Last gear of a small wheel drive. It turns the wheel's axle at 1/2.9 of the speed of a nylon pinion. Heights are from the gearbox's middle plane, positive towards the wheel.

- Pinion: 10 straight teeth, module 0.9, 20 degrees, shifted out by 0.4 module; 18 mm from the axle; full teeth from 1.8 to 6.6.
- Next to the pinion, on the same centre, a 20 mm wheel turns between -2.8 and 1.8.
- Axle: 4.94 mm, with two flats 3.5 mm apart that end at 4.4. The gear goes on from the inner side.
- Thrust shims, 10 mm across, lie at 4.4 and -4.4.
- A fixed bearing housing, 12.6 mm across, comes down to 5.
- Room: 29 mm diameter, up to height 7.
- Torque: 0.25 N m for seconds, 0.67 N m at stall. Greased.
- 200,000 a year, from moulds without turning cores.

Acetal runs well against nylon, and straight teeth leave the mould finished. The ratio asks for 29 teeth. Unshifted gears would mesh at 0.9 × 39 / 2 = 17.55 mm, so these teeth are shifted out by 0.145 module to suit 18 mm.

The rim lies between 2.3 and 6.6, 0.5 mm clear of the neighbouring wheel. There the fixed housing is in the way, so the gear is dished: a 1.6 mm web at the inner side, and a 19.6 mm recess round the housing. The rim under the teeth is about 2.2 mm thick.

A 9 mm hub runs from -4.3 to 4.4 and gives the flats length. At stall each flat carries 670 / 2.3 = 290 N on 1.74 × 7.6 mm, 22 MPa on average and about twice that at the edge, below acetal's yield. A cone in the bore's outer end clears the place where the axle becomes round.

The part in build123d (millimetres):

```python
"""Final gear."""

import functools
import math
from build123d import *

HIGH = Align.CENTER, Align.CENTER, Align.MAX
RIB_DRAFT = 0.6
ROOT_R = 0.4  # at the foot of ribs and bosses
LEAD_IN = 0.3
PRESSURE_ANGLE = 20
TOOTH_ROOT_R = 0.4  # times the module
GEAR_MODULE = 0.9
FINAL_TEETH = 29
FINAL_SHIFT = 0.145
FINAL_TOPPING = 0.05
BACKLASH = 0.14  # half off the pinion and half off the final gear
GEAR_WEB_T = 1.6
FINAL_RIM_Z = 2.3, 6.6
FINAL_RIM_D = 19.6
FINAL_HUB_D = 9
FINAL_HUB_HALF = 4.4
GATE_WITNESS = 0.1  # the ring that its cut gate leaves on the inner end
FINAL_HUB_END = GATE_WITNESS - FINAL_HUB_HALF
FINAL_FIT = 0.04  # on the axle's flats
AXLE_D = 5
AXLE_FLATS = 3.5


def slope(degrees):
    return math.tan(math.radians(degrees))


def rounded_polygon(corners):
    """A face through corners (x, y) or (x, y, radius)."""
    with BuildSketch() as shape:
        Polygon(*[corner[:2] for corner in corners], align=None)
        for x, y, radius in (corner for corner in corners if len(corner) == 3):
            fillet(shape.vertices().sort_by_distance((x, y, 0))[0], radius)
    return shape.sketch


def turned(corners, axis=Axis.Z):
    """A solid of revolution from corners (r, z), or from corners (x, r) about the x axis."""
    plane = Plane.XZ if axis == Axis.Z else Plane.XY
    with BuildPart() as solid:
        with BuildSketch(plane):
            add(rounded_polygon(corners))
        revolve(axis=axis)
    return solid.part


def drafted_side(thickness, z0, z1, draft, rooted):
    """One side of a boss or rib as corners (half width, z); a rooted one runs into a floor at z1 with a radius."""
    wide = thickness / 2 + abs(z1 - z0) * slope(draft)
    if rooted:
        return [(thickness / 2, z0), (wide, z1, ROOT_R), (wide + 2 * ROOT_R, z1), (wide + 2 * ROOT_R, z1 + ROOT_R)]
    return [(thickness / 2, z0), (wide, z1)]


def post(d, z0, z1, draft=RIB_DRAFT, rooted=False):
    """A drafted round boss or core pin, d across at z0, that widens towards z1."""
    side = drafted_side(d, z0, z1, draft, rooted)
    return turned([(0, z0), *side, (0, side[-1][1])])


def gear_outline(module, teeth, shift=0, thinning=0, topping=0):
    """Involute teeth with rounded roots, one of them on +x."""
    pressure, pitch_r, fillet_r = math.radians(PRESSURE_ANGLE), module * teeth / 2, TOOTH_ROOT_R * module
    base_r, tip_r, root_r = pitch_r * math.cos(pressure), pitch_r + module * (1 + shift) - topping, pitch_r - module * (1.25 - shift)
    thickness = module * (math.pi / 2 + 2 * shift * slope(PRESSURE_ANGLE)) - thinning

    def half_angle(r):
        roll = math.acos(min(base_r / r, 1))
        return thickness / (2 * pitch_r) + math.tan(pressure) - pressure - math.tan(roll) + roll

    def polar(r, angle):
        return r * math.cos(angle), r * math.sin(angle)

    # The root's radius runs into the involute, or into the radial flank under the base circle.
    centre_r = root_r + fillet_r
    foot_r, root_angle = math.sqrt(centre_r**2 - fillet_r**2), half_angle(base_r) + math.asin(fillet_r / centre_r)
    if foot_r > base_r:
        foot_r, root_angle = math.hypot(base_r, math.sqrt(centre_r**2 - base_r**2) - fillet_r), half_angle(centre_r) + fillet_r / base_r
    start_r = max(base_r, foot_r)
    radii = [start_r + (tip_r - start_r) * (k / 5) ** 1.6 for k in range(6)]
    with BuildSketch() as outline:
        with BuildLine():
            for tooth in range(teeth):
                middle = 2 * math.pi * tooth / teeth
                for way in (-1, 1):
                    flank = [polar(r, middle + way * half_angle(r)) for r in radii]
                    foot = polar(foot_r, middle + way * half_angle(foot_r))
                    Spline(flank)
                    if foot_r < base_r:
                        Line(foot, flank[0])
                    RadiusArc(foot, polar(root_r, middle + way * root_angle), way * fillet_r)
                RadiusArc(polar(tip_r, middle - half_angle(tip_r)), polar(tip_r, middle + half_angle(tip_r)), -tip_r)
                RadiusArc(polar(root_r, middle + root_angle), polar(root_r, middle + 2 * math.pi / teeth - root_angle), -root_r)
        make_face()
    return outline.sketch


def final_gear_bore():
    with BuildPart() as bore:
        with BuildSketch():
            Circle(AXLE_D / 2)
            Rectangle(AXLE_FLATS + FINAL_FIT, AXLE_D + 1, mode=Mode.INTERSECT)
        extrude(amount=FINAL_HUB_HALF, both=True)
    return bore.part


@functools.cache
def make_final_gear():
    low, high = FINAL_RIM_Z
    with BuildPart() as gear:
        with BuildSketch(Plane.XY.offset(low)):
            add(gear_outline(GEAR_MODULE, FINAL_TEETH, FINAL_SHIFT, BACKLASH / 2, FINAL_TOPPING))
        extrude(amount=high - low)
        add(post(FINAL_RIM_D, low + GEAR_WEB_T, high, 2), mode=Mode.SUBTRACT)
        add(turned([(0, FINAL_HUB_END), (FINAL_HUB_D / 2 - 0.1, FINAL_HUB_END), (FINAL_HUB_D / 2, low), (FINAL_HUB_D / 2, low + GEAR_WEB_T), (FINAL_HUB_D / 2 - 0.1, FINAL_HUB_HALF), (0, FINAL_HUB_HALF)]))
        fillet([edge for edge in gear.edges().filter_by(GeomType.CIRCLE).filter_by_position(Axis.Z, low, low + GEAR_WEB_T) if edge.is_closed], ROOT_R)
        add(final_gear_bore(), mode=Mode.SUBTRACT)
        with Locations((0, 0, FINAL_HUB_HALF)):
            Cone(AXLE_FLATS / 2, AXLE_D / 2 + LEAD_IN, (AXLE_D - AXLE_FLATS) / 2 + LEAD_IN, align=HIGH, mode=Mode.SUBTRACT)
    return gear.part


result = make_final_gear()
```
